A small motor needs 1,000 rear covers a year that carry its rear bearing, sensor board and leads, and can bolt to a host. Measured forward from the motor's rear face, with angles clockwise from the top as seen from behind, the host plate seats at 6.5 mm (37 mm sharp-edged bore, M3 on a 48.5 mm circle at ±30° and ±90°, bed 24 mm below the axis), the 13 × 4 mm bearing starts at 6.2 and the housing meets at 16.5 with a 33.96 mm spigot 2 mm long. Four M2.5 screws on a 41 mm circle, at 0, 60, 180 and 240°, reach 4.5 mm past that joint. An 8 mm magnet spins from 2 to 5 mm, read by a ring board of 10.4 to 22.6 mm diameter with its outer face at 2.2 mm, parts inward and M1.6 screws at radius 9, 30° and 150°. Three 2.6 mm leads leave between 8° and 52° from a block 4.4 mm wide at radius 14.6. The bearing sees 16 N, and a 3 mm pin must reach the shaft's end.

Nearly everything here is a seat at a set depth, so I turn the cap from 6061-T6 and mill the rest. The bearing seat and the 34 mm spigot register open the same way and can be bored in one chucking, which keeps the shaft in line.

The magnet turns inside a 10 mm hub with a 0.75 mm wall, so the board can surround it and still be reached from outside. Two arc pockets under the board clear its parts and leave 1 mm below the bearing's shoulder. The hub's 1 mm end has a 3.4 mm hole for the pin.

A gutter 4.6 mm wide takes the lead block. Its 2.5 mm floor has a 4 mm arc slot for the leads and stops the block from being pulled out. The flange is 3.5 mm thick, with four lugs and a flat foot on the bed. The ears are tapped 6 mm deep, more than the screws' 4.5 mm.

The part in FreeCAD (millimetres):

```python
"""Rear cap. z = 0 is the motor's rear face and +z runs forward; +x is up, and angles run from it toward +y."""

import math
import FreeCAD as App
import Part
from FreeCAD import Vector

AXIS_HEIGHT = 24
BARREL_D = 36
PILOT_D = 37  # rear boss
FLANGE_T = 3.5
REAR_FLANGE_Z = 6.5
SEAM_Z = 16.5
EDGE = 0.4  # chamfer of the rear boss
UNDERCUT_W, UNDERCUT_DEPTH = 1, 0.2  # at the root of the rear boss: a sharp-edged host bore seats on the flange
BREAK = 0.2  # chamfer of holes and of the seam
LEAD_IN = 0.3
LUG_BLEND_R = 2.5
REAR_RIM_D = 47
REAR_LUG_PCD = 48.5
REAR_LUG_R = 3
REAR_LUG_HOLE_D = 3.4  # for M3
REAR_LUG_ANGLES = (-90, -30, 30, 90)
FOOT_LEAN = 21  # flanks of the rear flange's foot
FOOT_CORNER_R = 1
EAR_ANGLES = (0, 60, 180, 240)
EAR_W = 5
EAR_ROOT_R = 1.2  # room for the cutter
EAR_EDGE_R = 0.4
EAR_PCD = 41
CAP_SCREW_D = 2.5
CAP_SCREW_CORE_D = 2.05
EAR_THREAD_L, EAR_DRILL_L = 6, 7.5
HUB_D = 10
RECESS_D = 23
BOARD_Z = 2.2  # the board's outer face
LEAD_SLOT_R, LEAD_SLOT_W = 15, 4
LEAD_SLOT_ANGLE, LEAD_SLOT_SWEEP = 30, 90
END_WALL = 2.5
PIN_HOLE_D = 3.4  # in the hub, under a foil disc that is peeled off for it: a 3 mm pin backs the shaft's tail while a pinion is pressed on
SPIGOT_D = 34
BOSS_D, BOSS_LEAD = 15.6, 0.5  # round the bearing, and how far it stands past it
CAP_FLOOR_Z = 6.5
GUTTER_R, GUTTER_W = 14.6, 4.6  # round the board's recess; the phase leads' block lies in it
REAR_BEARING_Z = 6.2
HUB_BORE_D, HUB_WALL = 8.5, 1
CHIP_POCKET_R, CHIP_POCKET_W, CHIP_POCKET_DEPTH = 8, 5.2, 2
CHIP_POCKETS = ((90, 40), (270, 160))  # middle and sweep
BEARING_D = 13
BEARING_W = 4
BOARD_T = 1
BOARD_SCREW_R, BOARD_SCREW_ANGLES = 9, (30, 150)
BOARD_SCREW_D = 1.6
REAR_FLANGE_END = REAR_FLANGE_Z + FLANGE_T
RECESS_Z = BOARD_Z + BOARD_T
REAR_BOSS_Z = REAR_BEARING_Z + BEARING_W + BOSS_LEAD
FOOT_HALF = (REAR_RIM_D / 2 - AXIS_HEIGHT * math.sin(math.radians(FOOT_LEAN))) / math.cos(math.radians(FOOT_LEAN))


def polar(r, angle, z=0):
    return Vector(r * math.cos(math.radians(angle)), r * math.sin(math.radians(angle)), z)


def circle_of(r, angles, z=0):
    return [polar(r, a, z) for a in angles]


def arc(r, start, end, centre=Vector(0, 0, 0)):
    """The arc that runs counterclockwise from start to end, in degrees."""
    return Part.makeCircle(r, centre, Vector(0, 0, 1), start, end)


def line(a, b):
    return Part.LineSegment(a, b).toShape()


def prism(face, z, height):
    return face.translated(Vector(0, 0, z)).extrude(Vector(0, 0, height))


def rims(part, d, z):
    """The round edges of diameter d at height z."""
    return [e for e in part.Edges if isinstance(e.Curve, Part.Circle) and abs(2 * e.Curve.Radius - d) < 1e-3 and abs(e.Curve.Center.z - z) < 1e-3]


def rear_flange_outline(blend=LUG_BLEND_R):
    tangent = 90 + FOOT_LEAN
    rim, lug = REAR_RIM_D / 2, REAR_LUG_PCD / 2
    # Centres of the blends, seen from the axis and from the lug's centre
    blend_at = rim + blend
    half = math.degrees(math.acos((blend_at**2 + lug**2 - (REAR_LUG_R + blend) ** 2) / (2 * blend_at * lug)))
    centre = polar(blend_at, half)
    turn = math.degrees(math.atan2(centre.y, centre.x - lug))
    edges = []
    start = -tangent
    for angle in REAR_LUG_ANGLES:
        edges += [
            arc(rim, start, angle - half),
            arc(blend, angle + 180 - turn, angle + 180 - half, polar(blend_at, angle - half)),
            arc(REAR_LUG_R, angle - turn, angle + turn, polar(lug, angle)),
            arc(blend, angle + 180 + half, angle + 180 + turn, polar(blend_at, angle + half)),
        ]
        start = angle + half
    edges.append(arc(rim, start, tangent))
    # Foot
    x = -AXIS_HEIGHT + FOOT_CORNER_R
    y = FOOT_HALF - FOOT_CORNER_R * math.tan(math.radians((90 - FOOT_LEAN) / 2))
    left, right = Vector(x, y, 0), Vector(x, -y, 0)
    edges += [
        line(polar(rim, tangent), left + polar(FOOT_CORNER_R, tangent)),
        arc(FOOT_CORNER_R, tangent, 180, left),
        line(Vector(-AXIS_HEIGHT, y, 0), Vector(-AXIS_HEIGHT, -y, 0)),
        arc(FOOT_CORNER_R, 180, 360 - tangent, right),
        line(right + polar(FOOT_CORNER_R, -tangent), polar(rim, -tangent)),
    ]
    return Part.Face(Part.Wire(edges))


def eared_outline(blend=EAR_ROOT_R):
    """The barrel with its screw ears, the same on cap and housing."""
    barrel, rim = BARREL_D / 2, REAR_RIM_D / 2
    root_at, tip_at = barrel + blend, rim - EAR_EDGE_R
    root = math.degrees(math.asin((EAR_W / 2 + blend) / root_at))
    tip = math.degrees(math.asin((EAR_W / 2 - EAR_EDGE_R) / tip_at))
    edges = []
    for angle, following in zip(EAR_ANGLES, EAR_ANGLES[1:] + (EAR_ANGLES[0] + 360,)):
        root_1, root_2 = polar(root_at, angle - root), polar(root_at, angle + root)
        tip_1, tip_2 = polar(tip_at, angle - tip), polar(tip_at, angle + tip)
        edges += [
            arc(blend, angle + 90, angle + 180 - root, root_1),
            line(root_1 + polar(blend, angle + 90), tip_1 + polar(EAR_EDGE_R, angle - 90)),
            arc(EAR_EDGE_R, angle - 90, angle - tip, tip_1),
            arc(rim, angle - tip, angle + tip),
            arc(EAR_EDGE_R, angle + tip, angle + 90, tip_2),
            line(tip_2 + polar(EAR_EDGE_R, angle + 90), root_2 + polar(blend, angle - 90)),
            arc(blend, angle + 180 + root, angle + 270, root_2),
            arc(barrel, angle + root, following - root),
        ]
    return Part.Face(Part.Wire(edges))


def arc_slot(r, width, middle, sweep):
    start, end = middle - sweep / 2, middle + sweep / 2
    return Part.Face(Part.Wire([
        arc(r + width / 2, start, end),
        arc(width / 2, end, end + 180, polar(r, end)),
        arc(r - width / 2, start, end),
        arc(width / 2, start + 180, start + 360, polar(r, start)),
    ]))


def ring(d, bore, z, height):
    base = Vector(0, 0, z)
    return Part.makeCylinder(d / 2, height, base).cut(Part.makeCylinder(bore / 2, height, base))


# Boss, flange with lugs and foot, skirt with ears
boss = Part.makeCylinder(PILOT_D / 2, REAR_FLANGE_Z - UNDERCUT_W)
undercut = Part.makeCylinder(PILOT_D / 2 - UNDERCUT_DEPTH, UNDERCUT_W, Vector(0, 0, REAR_FLANGE_Z - UNDERCUT_W))
flange = prism(rear_flange_outline(), REAR_FLANGE_Z, FLANGE_T)
skirt = prism(eared_outline(), REAR_FLANGE_END, SEAM_Z - REAR_FLANGE_END)
skirt = skirt.makeChamfer(BREAK, [e for e in skirt.Edges if e.CenterOfMass.z > SEAM_Z - 1e-3])
cap = boss.multiFuse([undercut, flange, skirt]).removeSplitter()

# Register for the spigot, bearing seat, room for the sensor magnet, hole for the backing pin, floor round the boss, gutter
for d, floor in ((SPIGOT_D, REAR_BOSS_Z), (BEARING_D, REAR_BEARING_Z), (HUB_BORE_D, HUB_WALL), (PIN_HOLE_D, 0)):
    cap = cap.cut(Part.makeCylinder(d / 2, SEAM_Z - floor, Vector(0, 0, floor)))
for bore, floor in ((BOSS_D, CAP_FLOOR_Z), (2 * GUTTER_R - GUTTER_W, END_WALL)):
    cap = cap.cut(ring(2 * GUTTER_R + GUTTER_W, bore, floor, REAR_BOSS_Z - floor))

# Board recess round the hub, pockets for the board's parts, slot for the phase leads
cap = cap.cut(ring(RECESS_D, HUB_D, 0, RECESS_Z))
for middle, sweep in CHIP_POCKETS:
    cap = cap.cut(prism(arc_slot(CHIP_POCKET_R, CHIP_POCKET_W, middle, sweep), 0, RECESS_Z + CHIP_POCKET_DEPTH))
cap = cap.cut(prism(arc_slot(LEAD_SLOT_R, LEAD_SLOT_W, LEAD_SLOT_ANGLE, LEAD_SLOT_SWEEP), 0, END_WALL + LEAD_IN))
cap = cap.removeSplitter()

# Edges
cap = cap.makeChamfer(EDGE, rims(cap, PILOT_D, 0))
cap = cap.makeChamfer(BREAK, [e for e in cap.Edges if abs(e.CenterOfMass.z) < 1e-3 and e.Curve.Radius < PILOT_D / 2 - 2 * EDGE])
cap = cap.makeChamfer(LEAD_IN, rims(cap, SPIGOT_D, SEAM_Z) + rims(cap, BEARING_D, REAR_BOSS_Z))

# Mounting holes, and tapped holes for the cap screws and the board screws
down = Vector(0, 0, -1)
for p in circle_of(REAR_LUG_PCD / 2, REAR_LUG_ANGLES, REAR_FLANGE_Z):
    sink_r = REAR_LUG_HOLE_D / 2 + BREAK
    cap = cap.cut(Part.makeCylinder(REAR_LUG_HOLE_D / 2, FLANGE_T, p))
    cap = cap.cut(Part.makeCone(sink_r, 0, sink_r, p))
for p in circle_of(EAR_PCD / 2, EAR_ANGLES, SEAM_Z):
    cap = cap.cut(Part.makeCylinder(CAP_SCREW_D / 2, EAR_THREAD_L, p, down))
    cap = cap.cut(Part.makeCylinder(CAP_SCREW_CORE_D / 2, EAR_DRILL_L, p, down))
for p in circle_of(BOARD_SCREW_R, BOARD_SCREW_ANGLES, CAP_FLOOR_Z):
    cap = cap.cut(Part.makeCylinder(BOARD_SCREW_D / 2, CAP_FLOOR_Z - RECESS_Z, p, down))

result = cap
Part.show(result)
```
